- One piece for two jobs in a kitchen rack: a guard that keeps cartons from sliding off a shelf, and one of a pair of bearers under the top cartons.
- As a guard it crosses two vertical wires; as a bearer it passes under two horizontal ones. In both places these are bare 3.5 mm low-carbon steel, at right angles to it and centred 162 mm either side of its middle.
- Worst load, as a bearer: 10 N spread along it, with less than 3 mm of sag.
- Its ends must stay within 171 mm of the middle, where the shelves end, and must not scratch a hand.
- The rack is coated after assembly and lives in a damp kitchen.
- Each rack has six: 600,000 a year.

Both jobs span the same 324 mm, so one straight length of C10C wire serves for both, resistance welded at each crossing.

The bearer sets the diameter. At 3.5 mm, with ends taken as free to turn, 10 N spread along it gives 5 x 10 x 324³ / (384 x 210,000 x 7.37) = 2.9 mm of sag and 96 MPa. Wire of 3.0 mm would sag 5.3 mm on the same working. The welds hold the ends partly, so the real sag should be less.

The rod is cut to 329 mm, 2.5 mm past the middle of each weld. The weld nugget is 3 mm across and reaches 1.5 mm of that. A 0.5 mm chamfer takes the tip, which leaves 0.5 mm for centring error. The chamfer removes the burr, so the coat covers the end and it doesn't scratch.

The part in OpenSCAD (millimetres):

```openscad
// Rod. A guard on a long face, or a bearer of the top level.

$fn = 96;

WIRE = 3.5;           // steel core of every piece, under the coat
CHAMFER = 0.5;        // rod ends, so that the coat covers them
OVERHANG = 2.5;       // a rod's end past the middle of its weld, so that the nugget lies on full wire
SPAN = 324;           // left to right upright, between centres
ROD_L = SPAN + 2 * OVERHANG;

// The top takes five cartons of 60 across both bearers, or one along each with an end on a top rail.
module rod() {
    rotate([0, 90, 0])
        rotate_extrude()
            polygon([
                [0, -ROD_L / 2],
                [WIRE / 2 - CHAMFER, -ROD_L / 2],
                [WIRE / 2, -ROD_L / 2 + CHAMFER],
                [WIRE / 2, ROD_L / 2 - CHAMFER],
                [WIRE / 2 - CHAMFER, ROD_L / 2],
                [0, ROD_L / 2]
            ]);
}

rod();
```
